- Upper half of a filter cube that hangs in a microscope's turret; 600 a year, three per attachment.
- Datum: mirror centre; x outward from the turret axis, z up.
- Mirror, 25 x 36 x 1 mm, at 45°: turns light from the front downward and passes fluorescence up.
- Emission filter above: 25 mm, 3.5 mm thick, under an M29 x 0.5 ring 3 mm thick. Clear view 20 mm.
- Lower half: meets the cap on the mirror's 45° plane, and at z 16 in front, with M2.5 threads at x 18.5, y ±15.
- Turret slot: 60° dovetail, 36.3 mm wide at its roof (z 21.6), 31.8 mm at z 17.7. Rails run from about x -8 to 15; the hub stops the cube at x -16.
- An M3 cone-pointed screw at x 10, z 19.5 locks it from the side with about 250 N.
- Equal cubes can stand at 90° on both sides, 33 mm from the turret axis.

Mirror, emission filter and slide are all in this half, so the mirror's angle to the slide depends on one part. It is milled from 6061-T6, and the filter seat is threaded on a lathe.

The mirror lies in a 1.2 mm deep recess on the 45° face. Its corners are relieved by 1.25 mm radii, since a round cutter would otherwise leave metal where the square glass must go.

Above is a 60° dovetail, 4 mm high, with 0.1 mm of play in the slot. Behind x -7 its sides taper by 15°, so the nose finds the rails by itself. The filter pocket leaves about 1.4 mm of wall at the dovetail's neck, and the bore below is 22 mm.

The lock screw's dimple is 0.25 mm further out and 0.35 mm lower than the screw. Tightening therefore draws the cube inward and up against its stops.

Square back corners would overlap the next cube by 1 mm. Chamfers of 6 mm leave 7 mm between them.

The part in CadQuery (millimetres):

```python
"""Cube cap."""

from math import radians, tan
import cadquery as cq

PITCH_R = 33
BEAM_Z = 24
HUB_R = 17
LOCK_X = 43
LOCK_Z = 43.5
DIMPLE_D, DIMPLE_OFF = 5, (0.25, -0.35)  # off the lock screw's axis, whose cone point so draws the cube in and up
CUBE_FRONT, CUBE_BACK, CUBE_W, CUBE_BOTTOM, CUBE_SPLIT, CUBE_SHOULDER, CUBE_TOP = 21, HUB_R - PITCH_R, 36, -17, 16, 17.5, 21.5
CUBE_CHAMFER, CUBE_R, SPLIT_R, CLEAR_D, DOVETAIL_ANGLE, DOVETAIL_W = 6, 1.5, 4.5, 22, 60, 35.4
LEAD_IN_X, LEAD_IN_ANGLE = -7, 15
CUBE_SCREWS = [(18.5, 15), (18.5, -15)]
FILTER_D, FILTER_T, MIRROR, MIRROR_DEPTH = 25, 3.5, (36, 25, 1), 1.2
RING_D = 29
RING_PITCH = 0.5
RING_T = 3
FILTER_SEAT = [(RING_D, RING_T + 0.5), (RING_D - RING_PITCH, RING_T + 1.5), (FILTER_D + 0.2, RING_T + FILTER_T)]  # thread, its core, the glass
DIMPLE = (LOCK_X - PITCH_R + DIMPLE_OFF[0], LOCK_Z - BEAM_Z + DIMPLE_OFF[1])


def level(z):
    return cq.Workplane("XY", origin=(0, 0, z))


def dovetail_section():
    """The cube's 60 degree slide, seen from its front."""
    slope = tan(radians(DOVETAIL_ANGLE))
    neck = CUBE_W / 2 - (CUBE_TOP - CUBE_SHOULDER) / slope
    edge = DOVETAIL_W / 2
    edge_z = CUBE_TOP - (CUBE_W / 2 - edge) * slope
    return [(-neck, CUBE_SHOULDER), (neck, CUBE_SHOULDER), (edge, edge_z), (edge, CUBE_TOP), (-edge, CUBE_TOP), (-edge, edge_z)]


MIRROR_PLANE = cq.Plane(origin=(0, 0, 0), xDir=(1, 0, 1), normal=(-1, 0, 1))
MIRROR_RELIEFS = [(x * (MIRROR[0] / 2 - 0.7), y * (MIRROR[1] / 2 - 0.7)) for x in (1, -1) for y in (1, -1)]

outline = (
    cq.Workplane("XY", origin=(CUBE_BACK, 0, CUBE_BOTTOM))
    .box(CUBE_FRONT - CUBE_BACK, CUBE_W, CUBE_TOP - CUBE_BOTTOM, centered=(False, True, False))
    .edges("|Z and <X").chamfer(CUBE_CHAMFER)
    .edges("|Z and >X").fillet(CUBE_R)
)

profile = (
    cq.Workplane("XZ", origin=(0, CUBE_W, 0))
    .polyline([
        (CUBE_BACK, CUBE_BACK + 1),
        (CUBE_BACK + 1, CUBE_BACK + 1),
        (CUBE_SPLIT, CUBE_SPLIT),
        (CUBE_FRONT, CUBE_SPLIT),
        (CUBE_FRONT, CUBE_SHOULDER),
        (CUBE_BACK, CUBE_SHOULDER),
    ])
    .close()
    .extrude(2 * CUBE_W)
    .edges(cq.selectors.NearestToPointSelector((CUBE_SPLIT, 0, CUBE_SPLIT)))
    .fillet(SPLIT_R)
)

dovetail = (
    cq.Workplane("YZ", origin=(CUBE_BACK, 0, 0))
    .polyline(dovetail_section())
    .close()
    .extrude(CUBE_SPLIT - 0.2 - CUBE_BACK)
    .intersect(outline)
)
for side, neck in zip((-1, 1), dovetail_section()):  # the tapered nose lifts the slide onto its rails
    lead_in = (
        cq.Location((LEAD_IN_X, *neck))
        * cq.Location((0, 0, 0), (0, 0, 1), side * LEAD_IN_ANGLE)
        * cq.Location((0, 0, 0), (1, 0, 0), side * DOVETAIL_ANGLE)
    )
    dovetail = dovetail.intersect(
        cq.Workplane(cq.Plane(lead_in)).rect(6 * CUBE_W, 6 * CUBE_W).extrude(3 * CUBE_W)
    )

cap = outline.intersect(profile).union(dovetail)

# Thread for a retaining ring, and under it the seat of a 25 mm filter.
for d, depth in (*FILTER_SEAT, (CLEAR_D, CUBE_TOP - CUBE_BOTTOM)):
    cap = cap.cut(level(CUBE_TOP).circle(d / 2).extrude(-depth))

cap = cap.cut(level(CUBE_SHOULDER).pushPoints(CUBE_SCREWS).circle(2.7 / 2).extrude(CUBE_SPLIT - CUBE_SHOULDER))

dimple = cq.Solid.makeCone(
    DIMPLE_D / 2, 0, DIMPLE_D / 2,
    pnt=cq.Vector(DIMPLE[0], -CUBE_W / 2, DIMPLE[1]),
    dir=cq.Vector(0, 1, 0),
)
cap = cap.cut(cq.Workplane(obj=dimple))

# mirror recess with relieved corners
recess = (
    cq.Workplane(MIRROR_PLANE)
    .rect(MIRROR[0] + 0.2, MIRROR[1] + 0.2)
    .extrude(MIRROR_DEPTH)
    .pushPoints(MIRROR_RELIEFS)
    .circle(1.25)
    .extrude(MIRROR_DEPTH)
)
cap = cap.cut(recess)

result = cap
```
